Please design the supports for the load wheels' axles. Each axle is 40 in diameter, lies across the track and carries two wheels. One support stands outside each wheel.

Take the axle's centre as datum. Two steel walls of the cabinet stand across the track, 144 before and 144 behind it. The lower edge of one is 56 below the axle, of the other 71. The hood's roof is about 160 above. The wheel's side face is 3 from your inner face, with a washer between. A head or washer on the axle bears on your outer face.

Worst load is 12.3 kN upward on each support, with the boom swung along the track. Both holes of an axle must line up. Wet and dirty surroundings. 48 a year.

The load has to get from one point into two walls 288 apart, so the piece is a short beam on edge, welded to both walls. A plain rectangle of 288 × 100 does it, with the hole in its middle. It ends 50 below the axle, inside both walls' edges.

I take 12 mm plate in S235. As a simply supported beam it sees 12.3 kN × 288 / 4 = 886 Nm. With the hole taken out, the section gives 47 MPa. The axle presses on the hole with 12,300 / (40 × 12) = 26 MPa. Better steel would gain nothing.

The hole is cut by laser at 40.4, which lets the axle slide in without machining. Alignment comes from welding each pair on a mandrel through both holes.

The model, in OpenSCAD:

```openscad
// Wheel cheek. Each pair is welded in on a mandrel, which keeps its holes in line.

$fn = 96;

medium = 4;
sheet = 6;
plate = 12;
slip = 0.4;  // play of the axle in its cut hole
cab_l = 1300;
inner_y = cab_l / 2 - sheet;
deck_y = 352;
bay_l = inner_y - deck_y - medium;
wheel_y = 500;
axle_d = 40;
cheek_h = 100;
eps = 0.01;

module holes(d, places, depth) {
    for (p = places)
        translate([p[0], p[1], -eps])
            cylinder(d = d, h = depth + 2 * eps);
}

difference() {
    translate([inner_y - bay_l / 2 - wheel_y, 0, 0])
        linear_extrude(plate)
            square([bay_l, cheek_h], center = true);
    holes(axle_d + slip, [[0, 0]], plate);
}
```
